At the very tail of an underwater vehicle, one removable piece has to carry the propeller shaft's bearings and seals. Stations count aft from the floor of the pocket that it enters, 64 mm across and 62 deep. Four M5 screws come through that floor on a 52 mm circle and reach 8 mm in.

Two 17 x 40 x 12 mm angular-contact bearings stand at 0 and 48, with a spacer between them and a 0.5 mm shim behind. The shaft has a 23 mm collar from 60 to 63 and is 20 mm thick aft of it. Two pressure lip seals, 20 x 35 x 7 and 20 x 40 x 7, need grease between them and a way to check it. A spacer ring 3 mm long, 20.5 mm in the bore and 39.9 mm outside, goes in ahead of the outer one. The propeller's hub begins at 89. The hull's skin is 82 mm across at the pocket's rim and closes at 24° a side. Sea pressure is 2.01 MPa.

Bearings and spigot must run true to each other, so both are cut in one chucking, from 6061.

The piece seats on the pocket's floor and leaves 0.2 mm at the rim. The bearings' outer rings are thus nipped between that floor and a shoulder at 60.5, set by the shim. The sea pushes the piece inward, so at depth it relieves the screws. Their threads lie midway in the 12 mm wall between bearing bore and spigot, with about 3.5 mm on either side.

Two O-rings seal the spigot. A 3 mm wall, bored 20.5 mm, backs the inner seal close to the shaft. Behind it the bore steps from 35 to 40 mm, with 2 mm for grease ahead of the step. That ledge alone would leave the outer seal's heel bare near the shaft, so the 3 mm spacer lies on it and backs the seal; neither seal loads the other.

A 2 mm hole leads from the grease to a self-sealing M4 screw in the side, with an O-ring in its head; water there shows that the outer seal has gone. The outside carries on the hull's taper to 88, 1 mm short of the propeller.

The part in FreeCAD (millimetres):

```python
"""End cone.

Z counts aft from the vehicle's nose, so the pocket's floor, the brief's 0, is at 2800. X points to starboard.
"""

import math
import FreeCAD as App
import Part
from FreeCAD import Vector

HULL_D = 324
HULL_R = HULL_D / 2
FIT = 0.08  # play of a sealed spigot
CARTRIDGE_RING = (56, 3.55)
GROOVE = {5.3: (7.2, 4.3), 3.55: (4.8, 2.85), 2.65: (3.2, 2.2), 1.8: (2.5, 1.4)}
TAPER_X = 2484
TAPER_R = 500
TAPER_ANGLE = 24
CONE_END = 2862
CARTRIDGE_END = 2888
TAPER_END = TAPER_X + TAPER_R * math.sin(math.radians(TAPER_ANGLE))
CONE_BORES = [(184, 2700), (164, 2718), (152, 2742), (120, 2788)]  # in the hull ahead of this piece: diameter and station of each floor; the four screws' heads bear on the last
CONE_WALL_BORE, CARTRIDGE_X, CARTRIDGE_D = 34, 2800, 64
CARTRIDGE_GROOVES, CARTRIDGE_SCREW, CARTRIDGE_SCREW_R = (2833, 2843), (5, 20), 26
SHAFT_BEARING, SHAFT_BEARINGS = (17, 40, 12), (CARTRIDGE_X, 2848)
SHAFT_COLLAR, SHIM = (23, 3), (34, 39.8, 0.5)  # the shim is peeled until the outer rings are nipped 0.03
SEAL = (20, 35, 7)
OUTER_SEAL = (20, 40, 7)
SEAL_X = 2867
GREASE_ROOM = 2
SEAL_STEP = SEAL_X + SEAL[2] + GREASE_ROOM
SHAFT_HOLE = SEAL[0] + 0.5  # in the wall and in the spacer, which back the seals right up to their heels
TELL_TALE, TELL_TALE_SEAT, TELL_TALE_SEAT_D, TELL_TALE_HOLE = (4, 6), 32, 10, 2  # to starboard: water in the grease shows that the outer seal has gone
PITCH = {3: 0.5, 4: 0.7, 5: 0.8, 6: 1, 8: 1.25}
CORE = {3: 2.5, 4: 3.3, 5: 4.2, 6: 5, 8: 6.8}
TAN30 = math.tan(math.radians(30))


def spoke(z, angle, r=0):
    """In a hull piece: a point and the way outward at that angle."""
    way = Vector(math.cos(math.radians(angle)), math.sin(math.radians(angle)), 0)
    return way * r + Vector(0, 0, z), way


def bolt_circle(r, count, z=0, start=0):
    angles = [math.radians(start + 360 * k / count) for k in range(count)]
    return [Vector(r * math.cos(a), r * math.sin(a), z) for a in angles]


def skin_r(x):
    """The tail's radius at a station."""
    on_arc = min(x, TAPER_END) - TAPER_X
    return HULL_R - TAPER_R + math.sqrt(TAPER_R ** 2 - on_arc ** 2) - max(x - TAPER_END, 0) * math.tan(math.radians(TAPER_ANGLE))


def half(*points):
    """A half section of (radius, height) corners, to revolve about Z."""
    corners = [Vector(x, 0, z) for x, z in points]
    return Part.Face(Part.makePolygon(corners + corners[:1]))


def turned(section):
    return section.revolve(Vector(0, 0, 0), Vector(0, 0, 1), 360)


def sleeve(bore, d, z0, z1):
    """The half section of a plain ring."""
    a, b = bore / 2, d / 2
    return half((a, z0), (b, z0), (b, z1), (a, z1))


def groove_root(d, ring):
    return d - 2 * GROOVE[ring[1]][1]


def ring_grooves(part, d, ring, starts):
    """Cuts O-ring grooves in a spigot that goes into a bore d."""
    for z in starts:
        part = part.cut(turned(sleeve(groove_root(d, ring), d + 1, z, z + GROOVE[ring[1]][0])))
    return part


def holes(part, places, d, depth, above=0):
    """Cuts round holes down from each place, a point and the way out of the material."""
    for point, way in places:
        part = part.cut(Part.makeCylinder(d / 2, depth + above, point + way * above, way * -1))
    return part


def tap_depths(d, engaged):
    """Depth of the thread and of the core hole for a screw that goes in so far."""
    return round(engaged + 1.6 * PITCH[d], 1), round(engaged + 3.3 * PITCH[d], 1)


def tapped(part, places, d, engaged):
    thread, drilled = tap_depths(d, engaged)
    part = holes(part, places, d, thread)
    return holes(part, places, CORE[d], drilled)


CONE_WALL_X = CONE_BORES[-1][1]
BEARING_END = SHAFT_BEARINGS[1] + SHAFT_BEARING[2]
BORE_END, COLLAR_END = BEARING_END + SHIM[2], BEARING_END + SHAFT_COLLAR[1]
CARTRIDGE_SEAM = 0.2
CARTRIDGE_SCREW_IN = CARTRIDGE_SCREW[1] - (CARTRIDGE_X - CONE_WALL_X)
TELL_TALE_AT = spoke(SEAL_STEP - GREASE_ROOM, 0, TELL_TALE_SEAT)

r, shoulder, bore = (CARTRIDGE_D - FIT) / 2, CONE_END + CARTRIDGE_SEAM, SHAFT_BEARING[1] / 2
cone = turned(half(
    (bore + 0.5, CARTRIDGE_X), (r - 1, CARTRIDGE_X), (r, CARTRIDGE_X + 1 / TAN30), (r, shoulder),
    (skin_r(shoulder + 1), shoulder), (skin_r(shoulder + 1), shoulder + 1), (skin_r(CARTRIDGE_END), CARTRIDGE_END),
    (OUTER_SEAL[1] / 2 + 0.5, CARTRIDGE_END), (OUTER_SEAL[1] / 2, CARTRIDGE_END - 1), (OUTER_SEAL[1] / 2, SEAL_STEP),
    (SEAL[1] / 2 + 0.5, SEAL_STEP), (SEAL[1] / 2, SEAL_STEP - 1),
    (SEAL[1] / 2, SEAL_X), (SHAFT_HOLE / 2, SEAL_X), (SHAFT_HOLE / 2, COLLAR_END + 1), (CONE_WALL_BORE / 2, COLLAR_END + 1),
    (CONE_WALL_BORE / 2, BORE_END), (bore, BORE_END), (bore, CARTRIDGE_X + 0.5)))
cone = ring_grooves(cone, CARTRIDGE_D, CARTRIDGE_RING, CARTRIDGE_GROOVES)
screws = [(at, Vector(0, 0, -1)) for at in bolt_circle(CARTRIDGE_SCREW_R, 4, CARTRIDGE_X, 45)]
cone = tapped(cone, screws, CARTRIDGE_SCREW[0], CARTRIDGE_SCREW_IN)
cone = holes(cone, [TELL_TALE_AT], TELL_TALE_SEAT_D, 0, above=TELL_TALE_SEAT_D)
cone = tapped(cone, [TELL_TALE_AT], *TELL_TALE)
cone = holes(cone, [TELL_TALE_AT], TELL_TALE_HOLE, TELL_TALE_SEAT - SHAFT_HOLE / 2)

result = cone
Part.show(result)
```
